End segment of a robot hand's thumb; 200 a year. It is white, and touches what the hand holds.

Origin on its joint; z toward the knuckle, the gripping side is -x.
- It turns on a 2.5 mm steel pin along y, held in two cheeks 10.6 mm apart. Their rounded ends reach 7.5 mm past the pin's axis. The segment before it is 17 mm wide.
- A steel link, 1.5 mm thick, runs in the middle and curls the tip. Its 2 mm pin sits fast in the tip at x = 4.6, z = 3.9.
- A torsion spring lies round the joint, within the cheeks: 0.5 mm wire, five turns of 6 mm mean diameter, one leg 7.5 mm long along the tip.
- A stick-on rubber pad, 9 x 14 x 2 mm, does the gripping.
- The tip reaches at least 30 mm past the joint.
- The grip presses with up to 14 N on the pad.

Slit, spring pocket and rounded tip in one small part would make a costly mould for 200 a year, so it is printed in PA12 powder and tumbled smooth.

A tongue 10 mm wide goes between the cheeks with 0.3 mm on each side, since printed faces are rough. A 2.1 mm slit in it takes the link.

Printed holes are too coarse for a joint. The pivot is reamed to 2.53 mm, so it turns on its pin with little play. The link's hole is 1.95 mm and grips its pin. With 14 N on the pad, 17 mm from the joint, the link pushes with about 45 N; on a 2 mm pin that is under 3 MPa.

A ring-shaped pocket, 3 mm deep in one side of the tongue, holds the spring, and a groove takes its leg.

The tip is 32 mm long and swells to the thumb's 17 mm. The pad sits in a recess and stands 0.5 mm proud.

The model, in CadQuery:

```python
"""Thumb tip."""

import math
import cadquery as cq

TONGUE_W = 10
FINGER_LINK_T = 1.5
THUMB_TIP = 32
COUPLER = (4.6, 3.9)
DOWEL_SEATS = (1.95, 2.45)  # for the 2 and 2.5 mm pins
PIVOTS = (2.03, 2.53)
SPRING_WIRE, SPRING_D, SPRING_TURNS, SPRING_LEG, SPRING_BITE = 0.5, 6, 5, 7.5, 0.04  # the torsion spring in each middle joint
PLAY = 0.3
GRIP_PAD = (9, 14, 2)


def tongue_blank(r, lobe, half, bottom, blend):
    """A round end with a lobe for the coupler, on a straight root, and the corners between them blended."""
    reach, turn = math.hypot(*COUPLER), math.atan2(COUPLER[1], COUPLER[0])
    spread = math.acos((r**2 + reach**2 - lobe**2) / (2 * r * reach))
    low, high = ((r * math.cos(a), r * math.sin(a)) for a in (turn - spread, turn + spread))
    far = tuple(c * (1 + lobe / reach) for c in COUPLER)
    root = -math.sqrt(r**2 - half**2)
    return (
        cq.Workplane("XZ", origin=(0, TONGUE_W / 2, 0))
        .moveTo(-half, bottom)
        .lineTo(half, bottom)
        .lineTo(half, root)
        .threePointArc((r, 0), low)
        .threePointArc(far, high)
        .threePointArc((-r, 0), (-half, root))
        .close()
        .extrude(TONGUE_W)
        .edges("|Y and (not <Z)")
        .fillet(blend)
    )


def oval(z, x0, x1, y0, y1, n):
    """A section between an ellipse and a rectangle."""
    points = []
    for k in range(24):
        c, s = math.cos(math.radians(105 + 15 * k)), math.sin(math.radians(105 + 15 * k))
        r = (abs(c) ** n + abs(s) ** n) ** (-1 / n)
        points.append(cq.Vector((x0 + x1 + (x1 - x0) * r * c) / 2, (y0 + y1 + (y1 - y0) * r * s) / 2, z))
    return cq.Wire.assembleEdges([cq.Edge.makeSpline(points, periodic=True, parameters=list(range(25)))])


def even(rows, count):
    """Rows at even steps, on curves that pass through the given ones and never overshoot them."""
    steps = [math.hypot(b[0] - a[0], max(abs(v - u) for u, v in zip(a[1:5], b[1:5]))) for a, b in zip(rows, rows[1:])]
    rates = [[(v - u) / h for u, v in zip(a, b)] for a, b, h in zip(rows, rows[1:], steps)]
    slopes = [rates[0], *([2 * p * q / (p + q) if p * q > 0 else 0 for p, q in zip(a, b)] for a, b in zip(rates, rates[1:])), rates[-1]]
    out = []
    for i in range(count):
        s, k = i * sum(steps) / (count - 1), 0
        while k < len(steps) - 1 and s > steps[k]:
            s, k = s - steps[k], k + 1
        t, h = s / steps[k], steps[k]
        out.append([(1 + 2 * t) * (1 - t) ** 2 * a + t * (1 - t) ** 2 * h * p + t * t * (3 - 2 * t) * b + t * t * (t - 1) * h * q for a, b, p, q in zip(rows[k], rows[k + 1], slopes[k], slopes[k + 1])])
    return out


def skin(rows):
    """A smooth solid through the rows."""
    return cq.Workplane(obj=cq.Solid.makeLoft([oval(*row) for row in even(rows, 2 * len(rows))]))


SPRING_FLOOR = TONGUE_W / 2 - (SPRING_TURNS + 1) * SPRING_WIRE


def cross_hole(x, z, d):
    return cq.Workplane("XZ", origin=(x, TONGUE_W, z)).circle(d / 2).extrude(2 * TONGUE_W)


def coil(thick):
    """A ring round the middle joint, in one side of the tip's tongue."""
    return (
        cq.Workplane("XZ", origin=(0, TONGUE_W / 2, 0))
        .circle((SPRING_D + thick) / 2)
        .circle((SPRING_D - thick) / 2)
        .extrude(TONGUE_W / 2 - SPRING_FLOOR)
    )


def spring_groove(y0, y1, z0, z1):
    """A leg of the spring bears on its +x side, away from the grip."""
    wall = (SPRING_D + SPRING_WIRE) / 2 - SPRING_BITE
    return (
        cq.Workplane()
        .box(2 * SPRING_WIRE, y1 - y0, z1 - z0, centered=False)
        .translate((wall - 2 * SPRING_WIRE, y0, z0))
    )


length = THUMB_TIP
pad = (
    cq.Workplane("YZ", origin=(-6, 0, 15 - length))
    .rect(GRIP_PAD[0] + PLAY, GRIP_PAD[1] + PLAY)
    .extrude(-(GRIP_PAD[2] + 1))
    .edges("|X")
    .fillet(3)
)
link_slot = cq.Workplane().box(20, FINGER_LINK_T + 2 * PLAY, 18).translate((0, 0, 1))

rows = [(-length, -3, 0, -2, 2, 2), (2 - length, -5.5, 2.5, -5, 5, 2.2), (8 - length, -7, 5, -7.5, 7.5, 2.5), (-18, -7.5, 7, -8.2, 8.2, 3), (-8.5, -7, 7.5, -8.5, 8.5, 3.6)]
result = (
    tongue_blank(5.5, 3, 4.5, -12, 1)
    .cut(link_slot)
    .union(skin(rows))
    .cut(pad)
    .cut(cross_hole(0, 0, PIVOTS[1]))
    .cut(coil(SPRING_WIRE + 2 * PLAY))
    .cut(spring_groove(SPRING_FLOOR, TONGUE_W / 2, -SPRING_LEG - PLAY, 0))
    .cut(cross_hole(*COUPLER, DOWEL_SEATS[0]))
)
```
